- Left foot of a child-size walking robot, worn inside a shoe; 300 a year.
- Datum: ankle axis, at the middle of the leg.
- Shin: a fork leaves 26.2 mm for the foot's hub. More than 10 mm from the axis, its inner cheek stands back to 18 inboard. The foot turns 45 degrees either way on a 12 mm pin, in two needle bearings 16 outside and 10 wide.
- Push rod from above: its eye is 8 wide between two 0.5 mm washers, centred 8.4 inboard. Its 8 x 20 pin lies 22 ahead of the ankle, level with it, and has an M5 thread in one end.
- Shoe: the insole lies 36 below the axis. Outside, the sole runs from 70 behind to 120 ahead, is 70 to 80 wide between 36 behind and 82 ahead, and is rounded at both ends.
- A filler for the shoe takes three M3 screws: 42 ahead and 18 to either side, and 38 behind on the middle.
- Loads: 3.6 kN in the rod, 1 kN at landing, 54 N m about the ankle.

Landing on the toes decides the shape. With 54 N m taken 90 mm ahead, the toes see 600 N. A bare 4.5 mm plate would reach about 220 MPa 30 mm ahead of the ankle, at every hard step, which is too much for aluminium in fatigue, and a bare 6 mm plate still 125 MPa. So a 20 mm wide rib runs from the hub down to the toes, and leaves it to the heel to set the plate's thickness.

The heel needs a plate of 6 mm. The rib ends 24 mm behind the ankle, and 1 kN landing 50 mm behind bends the bare plate, 43 mm wide there. At 4.5 mm that would give 1,000 x 26 / (43 x 4.5² / 6) = 180 MPa, again at every hard step; 6 mm brings it down to 100 MPa. The insole sets the underside, so the added 1.5 mm lies on top. The filler's designer is asked to move its floor up 1.5 mm too, to 30 mm below the axis, while its top stays, as it already fills the shoe.

The foot is milled from one block of 7075, as hub, rod joint and sole then need no joints between them. The plate is 158 mm long and rounded at both ends to go into the shoe.

The hub is 26 mm wide, with 3 mm of wall round the needle bearings. The rod's eye sits in a 9.2 mm slot, its pin held on both sides. The 4.5 mm inner cheek bears on 4 mm behind its chamfer, so half the rod's force gives 1,800 / (8 x 4) = 56 MPa. The pin's hole is blind, with a screw hole through its floor to draw the pin home.

CAD program (build123d, mm):

```python
"""Foot left."""

import math
from functools import cache
from build123d import *

LEG_X = 10  # middle of the leg, from the hip's roll axis; CLEVIS is measured from that axis, the foot from the middle of the leg
CLEAR = {2: 2.4, 2.5: 2.9, 3: 3.4, 4: 4.5, 5: 5.5, 6: 6.6, 8: 9.0}
LEAD = 0.5  # lead-in chamfers
TIGHT = 0.03  # off the bores of drawn cups: R6, for light metal
DOWEL = 0.02  # a dowel's reamer: under size where it is pressed, over size where it slips
NEEDLE_BEARINGS = {"HN0808": (8, 12, 8), "HN1010": (10, 14, 10), "HN1210": (12, 16, 10), "HK1522": (15, 21, 22)}  # ISO 3245; HN: full complement
CUP_SEATS = {size: round(outside - TIGHT, 2) for size, (_, outside, _) in NEEDLE_BEARINGS.items()}
KNEE_PIN_HOLE, ANKLE_PIN_HOLE, DOWEL_TIGHT, DOWEL_SLIP = (round(d, 2) for d in (10 - DOWEL, 8 - DOWEL, 4 - DOWEL, 4 + DOWEL))
END_PLAY = 0.1
ANKLE_CRANK = 22
ANKLE_ROD = 8
ANKLE_BOSS = 8
LUG, ANKLE_HUB, ANKLE_HUB_R = 20, 26, 11
CLEVIS_CHEEK, EYE_WASHER, PULL_DOWEL = 4.5, 0.5, (8, 20, 5, 9)  # at both ends of the ankle's rod; the dowel's diameter, length, thread and its depth
FOOT_SLOT = (11, 21)
FOOT_SLOT_LEAN = 25
FOOT_DROP, FOOT_PLATE = 36, 6  # the heel, bare behind the rib, sets the plate's thickness
FOOT_PRINT, FOOT_RIB = [(0, 35, 21), (0, -76, 26)], -92
LAST_SCREWS = [(-18, -42), (18, -42), (0, 38)]
CUT = Mode.SUBTRACT


def side_at(x):
    """Sketches in (y, z)."""
    return Plane.YZ.offset(x)


def front_at(y):
    """Sketches in (x, z); its normal points forward."""
    return Plane.XZ.offset(-y)


def level(z):
    return Plane.XY.offset(z)


def polar(r, angle):
    return r * math.cos(math.radians(angle)), r * math.sin(math.radians(angle))


def spots(plane, points, flip=False):
    """Places on a plane, for holes and screws, which run against its normal (flip: along it)."""
    return [plane.location * Pos(*p) * Rot(180 * flip, 0, 0) for p in points]


def closed(runs):
    """A face from points and three-point arcs, joined by lines."""
    edges = [Edge.make_three_point_arc(*r) for r in runs if len(r) == 3]
    edges += [Edge.make_line(a[-1], b[0]) for a, b in zip(runs, runs[1:] + runs[:1]) if (a[-1] - b[0]).length > 1e-6]
    face = Face(Wire(edges))
    return face if face.normal_at().Z > 0 else -face


def outline(*corners):
    """A polygon; a third number rounds that corner."""
    points, runs = [Vector(c[0], c[1]) for c in corners], []
    for k, (corner, p) in enumerate(zip(corners, points)):
        if len(corner) == 2:
            runs.append([p])
            continue
        a, b = (points[k - 1] - p).normalized(), (points[(k + 1) % len(points)] - p).normalized()
        r, half = corner[2], math.acos(a.dot(b)) / 2
        runs.append([p + a * (r / math.tan(half)), p + (a + b).normalized() * (r / math.sin(half) - r), p + b * (r / math.tan(half))])
    return closed(runs)


def belt(*circles):
    """The outline of a belt laid anticlockwise round circles (x, y, r); a negative r is a hollow, and 0 a corner."""
    normals = []
    for a, b in zip(circles, circles[1:] + circles[:1]):
        run = Vector(b[0] - a[0], b[1] - a[1])
        normals.append(math.degrees(math.atan2(run.Y, run.X) - math.acos((a[2] - b[2]) / run.length)))
    runs = []
    for k, (x, y, r) in enumerate(circles):
        turn = (normals[k] - normals[k - 1]) % 360 - 360 * (r < 0)
        runs.append([Vector(x, y) + Vector(*polar(r, normals[k - 1] + turn * f)) for f in ((0, 0.5, 1) if r else (0,))])
    return closed(runs)


def disc(r, x=0, y=0):
    return Face(Wire.make_circle(r, Plane((x, y, 0))))


def pad(plane, sketch, amount, mode=Mode.ADD):
    """Extrudes a sketch, or several, from a plane."""
    faces = [plane * s for s in (sketch if isinstance(sketch, list) else [sketch])]
    return extrude(faces, amount=amount, dir=plane.z_dir, mode=mode)


def turned(*profile, at=(Location(),), mode=Mode.ADD):
    """Revolves a profile of (r, z) about the z axis of each place."""
    solid = revolve(Plane.XZ * outline(*profile), Axis.Z, mode=Mode.PRIVATE).solid()
    copies = [solid.moved(place) for place in at]
    if mode != Mode.PRIVATE:
        add(copies, mode=mode)
    return copies[0]


def tube(inner, outer, z0, z1, **how):
    return turned((inner / 2, z0), (outer / 2, z0), (outer / 2, z1), (inner / 2, z1), **how)


def drilled(places, d, depth):
    tube(0, d, 0, -depth, at=places, mode=CUT)


def bored(places, d, depth):
    """A seat with its lead-in."""
    turned((0, 0), (d / 2 + LEAD, 0), (d / 2, -LEAD), (d / 2, -depth), (0, -depth), at=places, mode=CUT)


CLEVIS = (LEG_X - ANKLE_HUB / 2, LEG_X - ANKLE_HUB / 2 + ANKLE_ROD + 2 * (EYE_WASHER + END_PLAY))
CLEVIS_X = CLEVIS[0] - CLEVIS_CHEEK
FOOT_TOP = FOOT_PLATE - FOOT_DROP
FOOT_PIN_SEAT = spots(side_at(LUG - ANKLE_HUB / 2), [(-ANKLE_CRANK, 0)])


@cache
def make_foot():
    """A sole plate with a rib to the toes, a hub for two bearings, and a clevis for the rod, whose pin a screw draws onto the floor of its hole"""
    inner, cheek, front, back = -ANKLE_HUB / 2, CLEVIS_X - LEG_X, -ANKLE_CRANK - ANKLE_BOSS, ANKLE_BOSS - ANKLE_CRANK
    (floor, end), half = FOOT_SLOT, (CLEVIS[1] - CLEVIS[0]) / 2
    with BuildPart() as piece:
        pad(level(-FOOT_DROP), belt(*FOOT_PRINT), FOOT_PLATE)
        pad(side_at(inner), belt((0, 0, ANKLE_HUB_R + 0.8), (-ANKLE_CRANK, 0, ANKLE_BOSS), (-44, -12, -12), (FOOT_RIB, FOOT_TOP + 1, 0), (FOOT_RIB, FOOT_TOP, 0), (24, FOOT_TOP, 0)), LUG)
        pad(side_at(cheek), belt((-ANKLE_CRANK, 0, ANKLE_BOSS), (front - 6.5, FOOT_TOP + 6.5, -6.5), (front - 7, FOOT_TOP, 0), (front, -FOOT_DROP, 0),
                                 (back, -FOOT_DROP, 0), (back + 7, FOOT_TOP, 0), (back + 6.5, FOOT_TOP + 6.5, -6.5)), CLEVIS_CHEEK)
        pad(side_at(inner), disc(ANKLE_HUB_R), ANKLE_HUB)
        pad(side_at(inner), belt((-6, -22, 5.5), (8, -22, 5.5)), LUG, CUT)
        pad(Plane(Rot(-FOOT_SLOT_LEAN, 0, 0) * front_at(-floor).location), belt((inner + half, half - end, half), (inner + half, end, half)), 30, CUT)
        bored([side_at(ANKLE_HUB / 2).location], CUP_SEATS["HN1210"], ANKLE_HUB)
        bored(spots(side_at(cheek), [(-ANKLE_CRANK, 0)], flip=True), ANKLE_PIN_HOLE, PULL_DOWEL[1])
        drilled(FOOT_PIN_SEAT, CLEAR[PULL_DOWEL[2]], LUG / 2)
        drilled(spots(level(FOOT_TOP), LAST_SCREWS), 3, FOOT_PLATE)
    return piece.part


result = make_foot()
```
